The inner ring of a robot joint's main bearing must be held from the front. The output neck, only 49 mm across at its end, is too small to reach a bearing of 50 mm bore. Design the part between them.

- Datum: the hub's front face, on which the part seats. The hub's 36 mm spigot passes through it.
- A shim ring, 50.2 to 56 mm across, stands 0.02 mm proud of that face and passes the clamping force to the bearing.
- Twelve M3 screws, tightened to 2 N m, on a 43 mm circle from 0°, and two 3 mm dowels at 15° and 195° on the same circle, run from neck to hub.
- The surrounding bore is 58 mm and does not turn.
- The neck enters from the front through a seal of 52 mm bore.
- A fall tilts the joint with 120 N m and pushes 2,300 N along the axis.
- Neck and bearing must stay square to each other.
- Quantity: 500 a year.

Between a 49 mm neck and a 58 mm bore, the part is a flat ring 56 mm outside, with 1 mm of running clearance. It is loose from the neck because a shoulder this wide could not be part of a neck that enters through a smaller seal.

In a fall the rim sees about 69 N per mm of circumference: 55 from tilting and 14 from thrust. The lever from the neck's edge is 2.2 mm, so a 2.5 mm plate bends to about 150 MPa. The proud shim adds a standing load. Even if the screws' whole force went through the rim, 12 × 3.3 kN or 241 N per mm, it would reach about 650 MPa together with the fall. 42CrMo4 sold quenched and tempered carries that, as it yields at 750 MPa, and bends a third as much as aluminium would.

It is turned from tube, drilled, and ground parallel, since any taper would tilt the bearing. The bore is 36.2 mm, clear of the spigot. Screw holes are 3.4 mm and dowel holes 3.2 mm, so neck and hub alone locate each other.

The part in build123d (millimetres):

```python
"""Race clamp. z = 0 is its face on the neck; z points to the hub, whose front face, the datum, lies at z = 2.5."""

import math
from build123d import *

FREE = 0.2
BREAK = 0.3
CLEARANCE = {2: 2.4, 2.5: 2.9, 3: 3.4, 5: 5.5}


def polar(radius, angle):
    return radius * math.cos(math.radians(angle)), radius * math.sin(math.radians(angle))


def circle_of(diameter, count, start=0, step=None):
    return [polar(diameter / 2, start + k * (step or 360 / count)) for k in range(count)]


INNER_SHOULDER = 56
SOCKET_D = 36
HUB_SCREWS = circle_of(43, 12)
HUB_DOWELS = circle_of(43, 2, 15)
CLAMP = 2.5
CLAMP_OUTSIDE = [(INNER_SHOULDER, 0, BREAK), (INNER_SHOULDER, CLAMP, BREAK)]
CLAMP_INSIDE = [(SOCKET_D + FREE, 0, BREAK), (SOCKET_D + FREE, CLAMP, BREAK)]
CLAMP_DOWEL_HOLE = 3.2
DOWN = (Align.CENTER, Align.CENTER, Align.MAX)


def half_section(outside, inside):
    """The section of a turned piece, with its chamfers and radii, ready to revolve about z."""
    corners = [*outside, *reversed(inside)]
    with BuildSketch(Plane.XZ) as section:
        Polygon(*[(c[0] / 2, c[1]) for c in corners], align=None)
        for d, z, size in (c for c in corners if len(c) == 3):
            corner = section.vertices().sort_by_distance((d / 2, z, 0))[0]
            chamfer(corner, size) if size > 0 else fillet(corner, -size)
    return section.sketch


def from_rear(z, spots):
    return Locations(*[Pos(x, y, z) for x, y in spots])


def blind_hole(diameter, depth):
    Cylinder(diameter / 2, depth, align=DOWN, mode=Mode.SUBTRACT)


with BuildPart() as clamp:
    revolve(half_section(CLAMP_OUTSIDE, CLAMP_INSIDE), Axis.Z)
    with from_rear(CLAMP, HUB_SCREWS):
        blind_hole(CLEARANCE[3], CLAMP)
    with from_rear(CLAMP, HUB_DOWELS):
        blind_hole(CLAMP_DOWEL_HOLE, CLAMP)

result = clamp.part
```
